Behind the metal deck of a quadcopter, this piece carries the aerials and a later satellite module. Datum: deck top, midway between the rear posts, x forward, y left, in mm.

- Posts at y = ±11, 25 high, 6 across for 4 mm at each end and thinner between. The top plate screws down on them.
- A transmitter 15 long, 12 wide and 3.5 high lies on the deck between the posts; it runs about 25 K over the air.
- A video aerial, 1 × 4 × 18, stands upright at (−10, −5).
- A telemetry aerial lies across at x = −20.5, height 4.2; its barrel is 5.4 thick and 33 long, and its lead comes from the front.
- Satellite module: 18 × 18 × 6, with a view of the sky, changed without tools.
- An SMA socket needs a 6.5 hole.
- Outdoors up to 40 °C. 500 a year.

One hollow piece with this many angles, 500 times a year, is a job for printing with supports. PETG softens near 80 °C, above the transmitter's 65 °C.

Two 9.4 mm sleeves slide over the posts. Their hexagonal bores are 5.9 mm across flats, so the flats crush onto the 6 mm ends while the corners give them room to yield. The top plate traps the 25 mm height.

The body is open below, over the transmitter. A slotted bar holds the video aerial's foot. The telemetry barrel lies on a second bar, with room for a tie round both.

The module's pocket slopes at 41°, facing up and back. It is 18.4 mm wide and 6.4 mm high, with a 16 mm window. The module slides in from the open low end past a 0.6 mm bead.

Above the pocket are the SMA hole and two short splayed tubes with 2.8 mm bores. With a plain wall, a socket and the video aerial would foul each other: the socket's 8 mm hexagon inside the wall reaches y = −4, and the aerial's top stands right behind the hole from y = −3, so they would overlap by 1 mm. The wall round the hole therefore steps out by 3 mm, in a boss 13 mm across, with a hexagonal recess 8.4 mm across flats behind it. The socket's hexagon, about 2 mm thick, then lies 1 mm clear of the aerial, and the recess keeps it from turning. Setting the aerial 4 mm lower in its open slot would clear the hexagon too, but its foot would then stick out 2 mm below the underside of the 2 mm deck, open to knocks on landing.

The model, in build123d:

```python
"""Tail mount. The origin lies on the deck, midway between the rear standoffs."""

import math
from build123d import *

PLATE_T = 2
SIDE_T = 2
TALL_STANDOFF = 25
STANDOFF_D = 6
M2_CLEAR = 2.2
TAIL_POST = (-86.5, 11)
WINDOW_R = 0.8
PRINT_PLAY = 0.4  # between a printed fitting and what it slides over or takes in
TIE_T = 0.9
PIVOT = (75, 12)  # this and the side sizes below serve only make_side_plate
SIDE_OUTLINE = [(56, 0, 0), (52, 4, 1), (52, TALL_STANDOFF, 1), (80, TALL_STANDOFF, 9), (88, 20, 9), (90, 14.5, 1), (81, 10.5, 2), (80, 5, 4), (82.5, 0, 0)]
TAB_X = (61, 76)
TAB_L = 6
SIDE_SLOT, SIDE_SLOT_AT = (10.5, 3.6), (59.5, 13.5)
SLEEVE_D, MOUNT_H, MOUNT_W, MOUNT_WALL = 9.4, TALL_STANDOFF, 22.5, 2.4
CRUSH, SLEEVE_LEAD_IN = 0.05, (0.3, 0.7)  # each flat of a bore is so tight on the standoff; width and height of its lead-in
MOUNT_ROOM = MOUNT_W - 2 * MOUNT_WALL - 2
SLEEVE_WINDOW = (4, 14)
POCKET_X, POCKET_ANGLE, POCKET = -41, 41, (22.5, 9.2)  # takes an 18 mm satellite module
POCKET_ROOM, POCKET_WINDOW, POCKET_RIM, POCKET_R = 18.4, 16, 1.4, 1
POCKET_DETENT = (0.8, 5, 0.6)  # the module slides in from the low end, over a bead on the rim: radius, length, height
MOUNT_WINDOW = [(-8.5, 8.5, 0.6), (-8.5, 19, 0.6), (-20.5, 8.5, 0.6)]
SMA_HOLE, SMA_ALONG = 6.5, 30  # SMA bulkhead socket
SMA_BOSS, SMA_RECESS = (13, 3), 8.4  # the boss across and high; the recess, across flats, holds the socket's hexagon clear of the video antenna
TUBE_D, TUBE_BORE, TUBE_L, TUBE_Y, TUBE_SPLAY = 5.2, 2.8, 7.5, 8.5, 30
TUBE_FLARE = (7.4, 3.5)  # across and high, at the tube's root
T_AT = (-20.5, 4.2)
T_BARREL = (5.4, 33)
DIPOLE, DIPOLE_AT, DIPOLE_FOOT = (1, 4, 18), (-10, -5), (4.4, 3)  # the video transmitter's 5.8 GHz antenna stands in a slotted bar inside the tail mount, behind the deck's end
COAX_D = 1.2
UP = (Align.CENTER, Align.CENTER, Align.MIN)
DOWN = (Align.CENTER, Align.CENTER, Align.MAX)


def sind(a):
    return math.sin(math.radians(a))


def cosd(a):
    return math.cos(math.radians(a))


def pair(x, y):
    return [(x, y), (x, -y)]


def outline(corners):
    """A face through (x, y, radius) corners, each rounded to its own radius."""
    points, ends, edges = [Vector(x, y) for x, y, _ in corners], [], []
    for k, (p, (_, _, r)) in enumerate(zip(points, corners)):
        a, b = (points[k - 1] - p).normalized(), (points[(k + 1) % len(points)] - p).normalized()
        half = math.acos(a.dot(b)) / 2
        ends.append((p + a * (r / math.tan(half)), p + (a + b).normalized() * (r / math.sin(half) - r), p + b * (r / math.tan(half))))
    for k, (start, middle, end) in enumerate(ends):
        edges.append(Edge.make_line(ends[k - 1][2], start))
        if corners[k][2]:
            edges.append(Edge.make_three_point_arc(start, middle, end))
    face = Face(Wire(edges))
    return face if face.normal_at().Z > 0 else -face


def make_side_plate():
    """A plate from elsewhere on the quadcopter; it is no part of this mount, and its result is not used."""
    tabs = []
    for x in reversed(TAB_X):
        a, b = x + TAB_L / 2, x - TAB_L / 2
        tabs += [(a, 0, WINDOW_R), (a, -PLATE_T + 0.2, 0.4), (b, -PLATE_T + 0.2, 0.4), (b, 0, WINDOW_R)]
    with BuildPart() as plate:
        with BuildSketch():
            add(outline(SIDE_OUTLINE + tabs))
            with Locations(SIDE_SLOT_AT):
                RectangleRounded(*SIDE_SLOT, 1, mode=Mode.SUBTRACT)
        extrude(amount=SIDE_T)
        with Locations(PIVOT):
            Hole(M2_CLEAR / 2)
    return plate.part


def sleeve_bore(height):
    """A hexagon with a flared mouth; its flats grip the standoff, and its corners give them room to yield."""
    flat = STANDOFF_D / 2 - CRUSH
    with BuildPart() as bore:
        for z, reach in ((0, flat + SLEEVE_LEAD_IN[0]), (SLEEVE_LEAD_IN[1], flat), (height, flat)):
            with BuildSketch(Plane.XY.offset(z)):
                RegularPolygon(reach, 6, major_radius=False)
        loft(ruled=True)
    return bore.part


side = make_side_plate()

length, depth = POCKET
slope = Plane((POCKET_X, 0, depth * cosd(POCKET_ANGLE)), (cosd(POCKET_ANGLE), 0, sind(POCKET_ANGLE)), (-sind(POCKET_ANGLE), 0, cosd(POCKET_ANGLE)))

def side(along, below):
    p = slope.from_local_coords((along, 0, -below))
    return p.X, p.Z

heel, shoulder = side(0, depth), side(length, depth)
crest = (shoulder[0] + (MOUNT_H - shoulder[1]) / math.tan(math.radians(POCKET_ANGLE)), MOUNT_H)
under, bore = side(length - 9, depth + MOUNT_WALL), sleeve_bore(MOUNT_H)
with BuildPart() as mount:
    with BuildSketch(Plane.XZ):
        Polygon((-2, 0), (-2, MOUNT_H), crest, shoulder, side(length, 0), side(0, 0), heel, align=None)
        add(outline(MOUNT_WINDOW), mode=Mode.SUBTRACT)
    extrude(amount=MOUNT_W / 2, both=True)
    fillet([e for e in mount.edges() if abs(slope.to_local_coords(e.center()).Z) < 0.01], POCKET_R)
    with BuildSketch(Plane.XZ):
        Polygon((0, 0), (0, MOUNT_H - MOUNT_WALL), (crest[0] + 1, MOUNT_H - MOUNT_WALL), under, (under[0], 0), align=None)
    extrude(amount=MOUNT_ROOM / 2, both=True, mode=Mode.SUBTRACT)
    with Locations(pair(0, TAIL_POST[1])):
        Cylinder(SLEEVE_D / 2, MOUNT_H, align=UP)
        add(bore, mode=Mode.SUBTRACT)
    for way in (1, -1):
        with BuildSketch(Plane.XZ.offset(way * TAIL_POST[1])):
            with Locations((0, MOUNT_H / 2)):
                RectangleRounded(*SLEEVE_WINDOW, 1.2)
        extrude(amount=way * SLEEVE_D, mode=Mode.SUBTRACT)
    with Locations(slope):
        with Locations(((length + POCKET_ROOM) / 2, 0, -POCKET_RIM)):
            Box(2 * length, POCKET_ROOM, depth - 2 * POCKET_RIM, align=(Align.MAX, Align.CENTER, Align.MAX), mode=Mode.SUBTRACT)
        with Locations(((length - POCKET_ROOM) / 2 - POCKET_DETENT[0] / 2, 0, POCKET_DETENT[0] - POCKET_DETENT[2] - POCKET_RIM)):
            Cylinder(*POCKET_DETENT[:2], rotation=(90, 0, 0))
        with Locations((SMA_ALONG, 0, SMA_BOSS[1] - depth)):
            Cylinder(SMA_BOSS[0] / 2, SMA_BOSS[1] + MOUNT_WALL / 2, align=DOWN)
        with Locations((SMA_ALONG, 0, -depth)):
            Cylinder(SMA_HOLE / 2, 4 * MOUNT_WALL, mode=Mode.SUBTRACT)
    with BuildSketch(slope.offset(SMA_BOSS[1] - MOUNT_WALL - depth)):  # the recess leaves a full wall under the socket's nut
        with Locations((SMA_ALONG, 0)):
            RegularPolygon(SMA_RECESS / 2, 6, major_radius=False)
    extrude(amount=-2 * MOUNT_WALL, mode=Mode.SUBTRACT)
    with BuildSketch(slope):
        with Locations((length / 2, 0)):
            RectangleRounded(POCKET_WINDOW, POCKET_WINDOW, 1.2)
    extrude(amount=-2 * depth, mode=Mode.SUBTRACT)
    for way in (1, -1):
        with Locations(slope.location * Location((SMA_ALONG, way * TUBE_Y, -depth - 0.8), (-way * TUBE_SPLAY, 0, 0))):
            Cylinder(TUBE_D / 2, TUBE_L, align=UP)
            Cone(TUBE_FLARE[0] / 2, TUBE_D / 2, TUBE_FLARE[1], align=UP)
            with Locations((0, 0, 1.5)):
                Cylinder(TUBE_BORE / 2, TUBE_L, align=UP, mode=Mode.SUBTRACT)
    with Locations((T_AT[0], 0, 0)):  # a bar under the antenna, and room for the tie round both
        Box(T_BARREL[0] + 2 * (TIE_T + PRINT_PLAY), MOUNT_ROOM, 2 * T_AT[1], align=UP, mode=Mode.SUBTRACT)
        Box(T_BARREL[0], MOUNT_W, T_AT[1] - T_BARREL[0] / 2, align=UP)
    with Locations((DIPOLE_AT[0], 0, 0)):
        Box(DIPOLE_FOOT[0], MOUNT_W, DIPOLE_FOOT[1], align=UP)
    with Locations((*DIPOLE_AT, 0)):
        Box(DIPOLE[0] + PRINT_PLAY / 2, DIPOLE[1] + PRINT_PLAY, DIPOLE_FOOT[1], align=UP, mode=Mode.SUBTRACT)
    with Locations(Plane.XZ):
        with Locations((T_AT[0], T_AT[1] + PRINT_PLAY / 2)):
            Cylinder((T_BARREL[0] + PRINT_PLAY) / 2, 2 * MOUNT_W, mode=Mode.SUBTRACT)
            with Locations((T_BARREL[0] / 2, 0)):  # lets the lead through beside the barrel
                Box(2 * COAX_D + PRINT_PLAY, COAX_D + PRINT_PLAY, MOUNT_W, align=DOWN, mode=Mode.SUBTRACT)

result = mount.part
```
